The fixed blade of a pair of folding scissors is 1.3 mm thick, but its place in the handle is 2.5 mm. This part fills the difference at the tang and anchors the return spring.

Datum: main rivet axis; x toward the points, y toward the back, blade open.

- Rivet 3.95 mm, in a 4 mm hole in the blade. The part must stay fixed to the blade.
- Spring leg: 0.8 mm thick, 1.6 mm wide, centred from (6.2, 4.6) to x 9.7, then round a 1.6 mm radius toward −y. It must not rock. The spring's arm rises at x 12.1.
- The handle's spring leaf and lock wedge bear on blade and guard together. The blade's tang has a 6 mm rim, a flat 5.5 mm from the axis, a shoulder at x 2.43, a 42° folding ramp and an 8° lock notch.
- Lock force: 1.1 kN, shared by thickness.
- Sweat and rain; 150,000 a year.

The missing thickness is 1.2 mm, so the guard is blanked from 301 spring strip of that size. It repeats the blade's tang outline, including rim, flat, shoulder, ramp and notch. Leaf and lock then bear on the full 2.5 mm, and the guard takes 1.2 / 2.5 of the lock force, about 530 N.

A groove 0.8 mm deep is milled in the face toward the blade, along the line of the spring's leg. It is 1.58 mm wide, so the 1.6 mm leg goes in 0.02 mm tight. The blade closes it from above, and 0.4 mm of metal remains below.

The plate ends at x 11.7, which leaves 0.4 mm to the rising arm of the spring.

Two 1.6 mm holes, countersunk on the outer face, take flush rivets into the blade. Two rivets stop the guard from turning against it. The main hole is 4 mm, like the blade's, and the two are riveted together on a 4 mm pin, so that both bear on the main rivet.

A 4.1 mm hole, which leaves the blade alone to locate on the rivet, is too wide for the lock force. The guard's 530 N then reaches the blade only through the two small rivets: it acts about 8.5 mm from their middle, they stand 3.7 mm apart, and the worse one carries about 1.3 kN. Even if it fills its 1.6 mm hole, that is 650 MPa in shear, where soft 304 bears about 400 MPa, so the guard would shift 0.05 mm until it met the main rivet. With the 4 mm hole the main rivet takes the force, and each small one only about 250 N from the turning, or 125 MPa.

The part in CadQuery (millimetres):

```python
"""Spring guard. Makes up the scissors' tang and holds the spring's leg"""

from math import cos, radians, sin, tan
import cadquery as cq

WALL = 1.2
PIVOT = (10.1, 92)
CROWN_R, CROWN_Y, CROWN_GAP = 120, 45.5, 0.02  # the curved floors of the two handles meet at their crowns; the spring leaf's height follows from them
LEAN = 4
CROWN_X = CROWN_R + CROWN_GAP
BORE = 4  # like the blade's, so that the main rivet takes the guard's share of the lock force
FLOOR = CROWN_R - WALL - (CROWN_X - PIVOT[0]) * cos(radians(LEAN)) - (PIVOT[1] - CROWN_Y) * sin(radians(LEAN))


def polar(start, length, angle):
    return start[0] + length * cos(radians(angle)), start[1] + length * sin(radians(angle))


TANG_R, TANG_FLAT, SHOULDER, BACK = 6, 5.5, 2.43, 6.7
COMB_T = 1.5
LEAF_ROOT = -21
LEAF_L = 23
ON_RAMP, RAMP, RAMP_FOOT = 2.5, 42, 0.16  # closed, the leaf's tip presses on a ramp and holds the implement in
BAR_T, BAR_W, BAR_Y, WEDGE, WEDGE_L = 2, 4.5, 3.3, 8, 2.6  # its nose is a self-locking wedge
BAR_LOW, BAR_HIGH, WEDGE_RISE = BAR_Y - BAR_T / 2, BAR_Y + BAR_T / 2, WEDGE_L * tan(radians(WEDGE))
SLOT_FRONT, STROKE, TAKE_UP = -3.2, 2.6, 1.1  # the wedge is tight TAKE_UP short of the slot's end, and follows play and wear
SLOT_REAR = SLOT_FRONT - STROKE - BAR_W
FLANK = (SLOT_FRONT - TAKE_UP, BAR_LOW + WEDGE_RISE)
NOTCH_END = polar(FLANK, TAKE_UP + 0.3, WEDGE)
NOTCH = [(*NOTCH_END, 0.3), (NOTCH_END[0], BAR_HIGH + 0.2, 0.3), (-7, BAR_HIGH + 0.2), polar(FLANK, -2, WEDGE)]
LEAF_TIP = polar(polar((LEAF_ROOT, FLOOR - COMB_T / 2), LEAF_L, ON_RAMP), COMB_T / 2, ON_RAMP - 90)
FOOT, EAR = polar(LEAF_TIP, -RAMP_FOOT, RAMP), SLOT_FRONT + 0.1
RELIEF = [
    polar(LEAF_TIP, 3, RAMP),
    FOOT,
    (EAR, FOOT[1] + (EAR - FOOT[0]) * tan(radians(ON_RAMP)), 0.6),
    (EAR, BAR_LOW - 0.4, 0.5),
    (SLOT_REAR - 0.2, BAR_LOW - 0.4),
    (SLOT_REAR - 0.2, 8),
]
THICK = 1.2
SWING = 180
OUTLINE = [
    (SHOULDER, 0), (SHOULDER, BACK),
    (11.7, 6.6, 1.5), (11.7, 1.2, 0.5), (8.6, 1.2, 1), (6.4, -0.3, 1),
    (TANG_R - 1, -3),
]
SPRING_W, SPRING_T, LOOP_AT, LOOP_R = 1.6, 0.8, (11.3, 0.6), 1.6  # blanked flat from hard strip
HOOK_END = (6.2, 4.6)
LEG_X = LOOP_AT[0] - LOOP_R
GROOVE_W = SPRING_W - 0.02
TACKS = [(4.6, 0), (3.2, 3.4)]
TACK_HOLE = 1.6
TACK_HEAD_D = 2.2


def plate(corners):
    """A plate with the given corners, each rounded by its radius."""
    body = (
        cq.Workplane("XY", origin=(0, 0, -THICK / 2))
        .polyline([c[:2] for c in corners])
        .close()
        .extrude(THICK)
    )
    for x, y, r in [c for c in corners if len(c) > 2]:
        body = body.edges(cq.selectors.NearestToPointSelector((x, y, 0))).fillet(r)
    return body


def turned(body, angle):
    return body.rotate((0, 0, 0), (0, 0, 1), angle)


# The tang: cam rim, flat and shoulder for the open stop, lock notch, and ramp for the closed one
flat = cq.Workplane("XY").box(TANG_R, 2, THICK).translate((0, TANG_FLAT + 1, 0))
guard = (
    cq.Workplane("XY", origin=(0, 0, -THICK / 2))
    .circle(TANG_R)
    .extrude(THICK)
    .cut(turned(flat, -LEAN))
    .union(plate(OUTLINE))
    .cut(turned(plate(NOTCH), -LEAN))
    .cut(turned(plate(RELIEF), SWING - LEAN))
)

# The spring's leg is shut tight in a groove between guard and blade
half = GROOVE_W / 2
bend_x, bend_y = LEG_X - LOOP_R, HOOK_END[1] - LOOP_R
groove = (
    cq.Workplane("XY", origin=(0, 0, THICK / 2))
    .moveTo(LEG_X - half, LOOP_AT[1])
    .lineTo(LEG_X - half, bend_y)
    .tangentArcPoint((bend_x, HOOK_END[1] - half), relative=False)
    .lineTo(HOOK_END[0], HOOK_END[1] - half)
    .tangentArcPoint((HOOK_END[0], HOOK_END[1] + half), relative=False)
    .lineTo(bend_x, HOOK_END[1] + half)
    .tangentArcPoint((LEG_X + half, bend_y), relative=False)
    .lineTo(LEG_X + half, LOOP_AT[1])
    .close()
    .extrude(-SPRING_T)
)
guard = guard.cut(groove)

guard = guard.faces(">Z").workplane(origin=(0, 0, 0)).hole(BORE)

# Tack holes, countersunk from below, where the workplane's y points the other way
guard = (
    guard.faces("<Z")
    .workplane(origin=(0, 0, 0))
    .pushPoints([(x, -y) for x, y in TACKS])
    .cskHole(TACK_HOLE, TACK_HEAD_D, 90)
)

result = guard
```
